Before first start, the fitter fills the pump through a plugged hole high in the casing's front. This piece gives the plug its thread and its seal. The datum is the casing's outer front face, 37.5 mm above the inlet axis. The casing there is 304 sheet, 2 mm thick, with a 25 mm hole. The plug is G1/2 and 14 mm long under a head 26 mm wide and 4 mm high; an undercut below the head, 18.4 mm across and 2.6 mm long, carries an 18 x 2 O-ring. The head may reach 10.5 mm in front of the face. A clamping flange surrounds the piece with a 31 mm opening, the inlet port's side is 17.5 mm below the centre, and a partition lies 14.5 mm behind the face. It holds drinking water at 16 bar, 24 bar at proof. 20,000 a year, permanently joined.

The plug seals on its O-ring, so the boss needs a proper gland ahead of the thread. A recess 21.6 mm across leaves (21.6 - 18.4)/2 = 1.6 mm beside the plug's undercut and squeezes the 2 mm cord by 20%. A small bevel leads it in. Behind the recess are 11.4 mm of thread, about six turns, against a push of 2.4 x 366 = 880 N at proof.

The boss is as long as the plug, 14 mm. Only 6 mm stands in front of the casing, which puts the top of the plug's head at 10 mm, inside the limit. The other 8 mm goes through the sheet and ends 6.5 mm short of the partition.

The front part is 28 mm across and rests on the casing with a 1.6 mm shoulder; the 24.8 mm spigot centres it in the hole. It is turned from 304 tube and laser welded to the sheet.

The part in OpenSCAD (millimetres):

```openscad
// Filling boss. z = 0 is its outer end, 6 mm in front of the casing's face, and z runs into the casing.
// BOSS_X and SLEEVE_X place that end and the casing's face along the pump.

$fn = 96;

PLUG_D = 20.96;
BOSS_X = 30;
BOSS_D = 28;
BOSS_SPIGOT = 25;
BOSS_L = 14;
PLUG_GLAND = 21.6;
PLUG_GLAND_L = 2.6;
SLEEVE_X = 36;
eps = 0.01;

PLUG_RECESS = [
    [PLUG_GLAND / 2 + 0.3, 0],
    [PLUG_GLAND / 2, 0.5],
    [PLUG_GLAND / 2, PLUG_GLAND_L]
];

difference() {
    union() {
        cylinder(d = BOSS_D, h = SLEEVE_X - BOSS_X);
        cylinder(r = BOSS_SPIGOT / 2 - 0.1, h = BOSS_L);
    }
    translate([0, 0, -1])
        cylinder(d = PLUG_D, h = BOSS_L + 2);

    // O-ring recess
    rotate_extrude()
        polygon(concat(
            [[0, -eps], [PLUG_RECESS[0][0], -eps]],
            PLUG_RECESS,
            [[0, PLUG_GLAND_L]]
        ));
}
```
